A silicone vacuum pad needs a stiff core, so that it can be screwed to a metal disc above it. The silicone is moulded round the core: 4 mm below, 1.5 mm above, inside a collar 50.5 mm in diameter. The top skin has a 29 mm square opening, centred on the axis.

All positions are from that axis. The disc's 28 mm square seat lands on the core's top face, and its 13.7 mm round pilot, 3 mm long, passes down through the core to centre it. Four M4 x 8 screws come from below on a 30 mm circle, on the square's diagonals. Their heads are 7.6 mm wide, and the screws must enter the disc by 5 to 6 mm.

The pad pulls down with 139 N. It must stay on even if the rubber's bond fails; the rubber's strength is about 8 MPa. Operators load cores into the mould by hand, 10,000 a year.

A flat plate with round holes does this job, and at 10,000 a year a blanking die makes it cheaply from 5052-H32 strip. It is then tumbled, degreased and primed for the silicone.

The screws set the thickness: 2.5 mm leaves 8 - 2.5 = 5.5 mm in the disc. A 46 mm diameter leaves about 2.25 mm of rubber round the rim.

For a failed bond, eight 3.5 mm holes on a 35 mm circle let rubber run through and tie the skin to the roof. They sit in pairs beside the square's sides, wholly under the skin. Rim skin and keys give π × 46 × 1.5 + 77 = 294 mm², so 139 N makes 0.47 MPa.

The 14 mm bore takes the pilot with 0.3 mm of play. Its burr side is coined to a 0.3 mm lead-in and the punch rounds the other, so the operator can load the plate either way up. The 4.5 mm screw holes repeat every quarter turn, as do the keys.

The model, in build123d:

```python
"""Insert plate."""

from build123d import *

PLATE_D, PLATE_T = 46, 2.5
BORE_D, BORE_LEAD_IN = 14, 0.3  # takes the disc's pilot
KEY_D, KEY_CIRCLE = 3.5, 35  # rubber runs through these holes and rivets the skin to the roof
KEY_SPREAD = 30  # degrees between the two holes beside each flat of the seat
SCREWS = 4
SCREW_CIRCLE, SCREW_START = 30, 45
CLEAR_D = 4.5


def screw_places():
    return PolarLocations(SCREW_CIRCLE / 2, SCREWS, SCREW_START)


def key_places():
    pair = PolarLocations(KEY_CIRCLE / 2, 2, -KEY_SPREAD / 2, KEY_SPREAD, endpoint=True)
    return Locations([side * place for side in PolarLocations(0, SCREWS) for place in pair])


with BuildPart() as plate:
    with BuildSketch():
        Circle(PLATE_D / 2)
        with screw_places():
            Circle(CLEAR_D / 2, mode=Mode.SUBTRACT)
        with key_places():
            Circle(KEY_D / 2, mode=Mode.SUBTRACT)
    extrude(amount=PLATE_T)
    # Bore: its burr side is coined, and the punch rounds the other, so the plate serves either way up
    with Locations((0, 0, PLATE_T)):
        CounterSinkHole(BORE_D / 2, BORE_D / 2 + BORE_LEAD_IN, PLATE_T, 90)

result = plate.part
```
